Inside a lubricating pump an inner rotor drives an outer one and displaces about 20 cm³ of oil a turn. The outer rotor has seven round lobes of 14 mm diameter, their centres on a 28 mm radius about a point 3 mm from the shaft axis, and both rotors run in a pocket 25 mm deep between flat iron faces. The shaft is 19.96 mm thick with a 6 mm wide key, 20 mm long over its round ends, whose top stands 12.5 mm from the axis; it brings up to 7.5 N m at 1,500 rpm, in oil at up to 70 °C and 20 bar, and 5,000 rotors are needed a year.

To keep every chamber shut, the rotor must nearly touch all seven outer lobes at once. That fixes its outline: the path of an outer lobe's centre as the two roll together, moved inward by 7.06 mm, the lobe's radius plus 0.06 mm of play. It gives six lobes, 47.9 mm over the tips and 35.9 mm over the roots.

The outline is the same along the whole length, so it can be pressed and sintered, then steam treated, with the faces and bore ground. At 24.95 mm it has 0.05 mm of end play, and the 20 mm bore lets it float between the faces.

The keyway is 2.8 mm deep and lies under a lobe, where it leaves more metal than the 5.1 mm it would have under a root. The key bears on about 35 mm², so 7.5 N m gives 750 N and 21 MPa.

The part in CadQuery (millimetres):

```python
"""Inner rotor."""

import math
import cadquery as cq

EDGE = 0.5
LOBES, OFFSET, ROOT_D, LOBE_D = 7, 3, 54, 14  # of the outer rotor; the inner has one lobe less
LOBE_CIRCLE = (ROOT_D + LOBE_D) / 2 - 2 * OFFSET
POCKET_H = 25
END_PLAY = 0.05
TIP_PLAY = 0.12
KEYWAY_PLAY = 0.06
ROTOR_H = POCKET_H - END_PLAY
ROTOR_BORE = 20
KEYWAY_DEPTH = 2.8
ROTOR_KEY = (6, 20, 3.5, POCKET_H / 2)


def polar(radius, angles, x=0):
    return [(x + radius * math.cos(math.radians(a)), radius * math.sin(math.radians(a))) for a in angles]


def trochoid(angle):
    """A point of the inner rotor: the path of an outer lobe's centre, less the lobe's radius."""
    slow, fast = (cq.Vector(*p) for p in polar(1, (angle, LOBES * angle)))
    normal = (slow * LOBE_CIRCLE + fast * (LOBES * OFFSET)).normalized()
    point = slow * LOBE_CIRCLE + fast * OFFSET - normal * ((LOBE_D + TIP_PLAY) / 2)
    return point.x, point.y


step = 3  # degrees of the trochoid to each arc
profile = cq.Workplane("XY").moveTo(*trochoid(0))
for angle in range(0, 360, step):
    profile = profile.threePointArc(trochoid(angle + step / 2), trochoid(angle + step))

bore = cq.Workplane("XY").circle(ROTOR_BORE / 2).extrude(ROTOR_H)
keyway = (
    cq.Workplane("XY")
    .box(ROTOR_BORE / 2 + KEYWAY_DEPTH, ROTOR_KEY[0] + KEYWAY_PLAY, ROTOR_H, centered=(False, True, False))
    .edges("|Z")
    .fillet(EDGE)
)
rotor = profile.close().extrude(ROTOR_H).cut(bore).cut(keyway)

result = rotor
```
